Upright ribs stand in front of a tractor's grille and take the first knock from branches and gateposts. This one is used twice, 125 mm either side of the middle. Sizes are rearward from the front axle (minus is forward) and up from the ground.

- Behind it, a steel shield leans forward 14 degrees up to a knee at −263/1,010 mm. From there a 3 mm grille plate leans back 43 degrees. Both stop 4 mm short of the knee itself, so a gap stays open there.
- The plate has 5.5 mm holes behind the rib at heights of 1,070 and 1,340 mm, for tapping screws of 4.8 × 19 mm.
- Neighbouring ribs are 62.5 mm away on each side; at least 35 mm must stay open between them for air.
- It runs from just under the knee up to the grille's top at 1,400 mm.
- In the customer's colour, outdoors, replaceable singly. 300 a year.

I rout it from 25 mm ASA plate. That leaves 37.5 mm between ribs, and a solid piece can be scraped, filled and repainted where a hollow moulding would crack. At 300 a year a mould wouldn't pay either.

Its back follows shield and grille plate exactly, with the knee between, so a knock goes straight into the steel. The foot, at 978 mm, stands 30 mm proud of the shield. The front then leans out to a nose at about −311/1,142 mm, rounded by 60 mm so that branches slide off. Above that it runs parallel to the grille, about 125 mm in front of it.

All long edges are rounded by 4 mm for paint and hands. Two 3.8 mm holes, 22 mm deep and square to the grille plate, take the tapping screws from behind. Nothing shows in front, and one rib can be changed alone.

The plate's round holes don't leave the rib enough room to grow. The screws stand 369 mm apart, and over 40 degrees ASA moves 1.2 mm more than steel on that length (83 millionths a degree), while 5.5 mm holes give 0.7 mm at best. So I ask the plate's designer to make the upper hole behind each of the two ribs a slot of 5.5 × 8 mm, long way up the plate and centred at the same height. That leaves the 4.8 mm screw 1.6 mm each way. The lower hole stays round and keeps the rib in its place.

The part in CadQuery (millimetres):

```python
"""Inner tall rib, lying on its side: X runs rearward from the front axle, Y up from the ground, Z across from the middle of the rib."""

import math
import cadquery as cq

SHIELD_KNEE = (-263, 1010)
SHIELD_LEAN = 14
GRILLE_LEAN = 43
RIB_W = 25
RIB_EDGE = 4
RIBS = [(-316, 1362, 978), (-313, 1278, 862), (-311, 1400, 978), (-304, 1278, 862), (-290, 1400, 978)]
RIB_KNEE_Z, RIB_LEAN = 1142, 43
STRIP_T = 15


def sin(degrees):
    return math.sin(math.radians(degrees))


def cos(degrees):
    return math.cos(math.radians(degrees))


def tan(degrees):
    return math.tan(math.radians(degrees))


def shield_y(z):
    return SHIELD_KNEE[0] - (z - SHIELD_KNEE[1]) * tan(SHIELD_LEAN)


def grille_y(z):
    return SHIELD_KNEE[0] + (z - SHIELD_KNEE[1]) * tan(GRILLE_LEAN)


def rib_screws(kind):
    """Heights of the two screws from behind, along the grille plate."""
    return [1070, RIBS[kind][1] - 60]


kind = 2

knee, top, foot = RIBS[kind]
front = [(shield_y(foot) - (STRIP_T if foot < 900 else 30), foot + 6), (knee, RIB_KNEE_Z), (knee + (top - RIB_KNEE_Z) * tan(RIB_LEAN), top)]
side = [(shield_y(foot), foot), *front, (grille_y(top), top), SHIELD_KNEE]

rib = cq.Workplane("XY", origin=(0, 0, -RIB_W / 2)).polyline(side).close().extrude(RIB_W)
for (x, y), radius in zip(side, [6, 6, 60, 30, 6, 6.5]):
    rib = rib.edges(cq.selectors.NearestToPointSelector((x, y, 0))).fillet(radius)
rib = rib.faces("|Z").edges().fillet(RIB_EDGE)

for z in rib_screws(kind):
    seat = cq.Plane(origin=(grille_y(z), z, 0), xDir=(0, 0, 1), normal=(-cos(GRILLE_LEAN), sin(GRILLE_LEAN), 0))
    rib = rib.cut(cq.Workplane(seat).circle(3.8 / 2).extrude(22))

result = rib
```
